Design the shaft of a miniature brushless motor that turns a propeller at up to 40,000 rpm under load. Heights are in mm above the propeller's seat on the rotor.
- Rotor hub: bore 2 H7, from 0 to 2.5, with a 0.15 chamfer at its upper end.
- Two ball bearings in the fixed base, bore 2.0 and up to 0.008 less, inner ring 3.4 across, from 2.9 to 5.4 and from 9.0 to 11.5. They must slide on without force through the balls.
- Propeller: bore 1.5, reaching 4.6 below the seat. Its screws carry the torque.
- Above the upper bearing there is a clear hole, 5 across and 2.5 deep.
- Thrust is 2.5 N upward, from the rotor into the lower bearing.
- The motor must come apart for new bearings.
- 40,000 a year.

Two fits on nearly the same diameter decide this part. The rotor end must be tight and the bearing end must slide, so the shaft has a 2.024 mm seat for the hub and a 1.99 mm journal for the bearings. Between them a 2.8 mm collar, 0.4 mm thick, fills the gap from hub to bearing. It stops the press and passes the thrust straight to the lower bearing's inner ring, so the press fit carries none of it.

Fits of a few microns have to be ground. The shaft is turned from stainless steel 420, hardened, then ground together with the collar's faces. Where journal and collar meet, a wheel leaves a radius of about 0.1 mm, as much as the bearing's own corner can clear, so in a plain corner the bearing might not sit flat on the collar. A relief is therefore turned there before hardening, 0.3 mm wide and 0.1 mm deep in the journal. Because the wheel grinds the collar's face too, the relief also runs 0.15 mm out into that face, 0.05 mm deep, and leaves a flat ring 0.25 mm wide for the bearing. On the other side the hub's chamfer clears the corner.

Below the hub it steps down to a 1.46 mm nose, 3.7 mm long, that centres the propeller. At the top a groove, 1.5 mm in diameter, takes a snap-on clip. It starts 0.2 mm above the bearing, which leaves room for a shim to set the end float. Take the clip off and the shaft slides out.

The model, in FreeCAD:

```python
"""Motor shaft. z = 0 is the top of the upper bearing, 11.5 above the propeller's seat."""

import math
import FreeCAD as App
import Part
from FreeCAD import Vector

TUBE_END = -8.6
BEARING_ID = 2
HUB_TOP = -9
PROP_SEAT = -11.5
SHAFT_TOP, SHAFT_END, SHAFT_PRESS, PROP_BORE = 1.5, -15.2, 0.024, 1.5       # the seat is 2 H7/u6 in the rotor's hub
JOURNAL_D = BEARING_ID - 0.01                                               # ground to slide through both bearings, whose bores run to 0.008 under size
SHAFT_COLLAR_D = 2.8                                                        # it stops the press, and bears on the lower bearing
RELIEF_W, RELIEF_T, RELIEF_R = 0.3, 0.1, 0.1                                # in the journal beside the collar: room for the grinding wheel's corner
FACE_RELIEF_W, FACE_RELIEF_T = 0.15, 0.05                                   # the same relief, run out into the collar's face
PROP_NOSE_D = PROP_BORE - 0.04
LEAD_IN = 0.15
CLIP_D = 1.5
CLIP_GROOVE = 0.45
SHIM_T = 0.2


def turned(profile):
    """A closed wire in the XZ plane revolved about z."""
    return Part.Face(profile).revolve(Vector(0, 0, 0), Vector(0, 0, 1), 360)


def shaft_profile():
    r, seat, nose = JOURNAL_D / 2, (BEARING_ID + SHAFT_PRESS) / 2, PROP_NOSE_D / 2

    # centre of the rounded corner in the relief
    x, z = r - RELIEF_T + RELIEF_R, TUBE_END - FACE_RELIEF_T + RELIEF_R
    start, end = Vector(x - RELIEF_R, 0, z), Vector(x, 0, z - RELIEF_R)
    middle = Vector(x - RELIEF_R * math.sqrt(0.5), 0, z - RELIEF_R * math.sqrt(0.5))

    journal = Part.makePolygon([
        Vector(0, 0, SHAFT_TOP),
        Vector(r - LEAD_IN, 0, SHAFT_TOP),
        Vector(r, 0, SHAFT_TOP - LEAD_IN),
        Vector(r, 0, SHIM_T + CLIP_GROOVE),
        Vector(CLIP_D / 2, 0, SHIM_T + CLIP_GROOVE),
        Vector(CLIP_D / 2, 0, SHIM_T),
        Vector(r, 0, SHIM_T),
        Vector(r, 0, TUBE_END + RELIEF_W),
        Vector(r - RELIEF_T, 0, TUBE_END + RELIEF_W - RELIEF_T),
        start,
    ])
    corner = Part.Arc(start, middle, end).toShape()
    collar_and_nose = Part.makePolygon([
        end,
        Vector(r + FACE_RELIEF_W - FACE_RELIEF_T, 0, TUBE_END - FACE_RELIEF_T),
        Vector(r + FACE_RELIEF_W, 0, TUBE_END),
        Vector(SHAFT_COLLAR_D / 2, 0, TUBE_END),
        Vector(SHAFT_COLLAR_D / 2, 0, HUB_TOP),
        Vector(seat, 0, HUB_TOP),
        Vector(seat, 0, PROP_SEAT + 0.4),
        Vector(nose, 0, PROP_SEAT + 0.1),
        Vector(nose, 0, SHAFT_END + LEAD_IN),
        Vector(nose - LEAD_IN, 0, SHAFT_END),
        Vector(0, 0, SHAFT_END),
        Vector(0, 0, SHAFT_TOP),
    ])
    return Part.Wire(journal.Edges + [corner] + collar_and_nose.Edges)


def make_motor_shaft():
    return turned(shaft_profile())


result = make_motor_shaft()
Part.show(result)
```
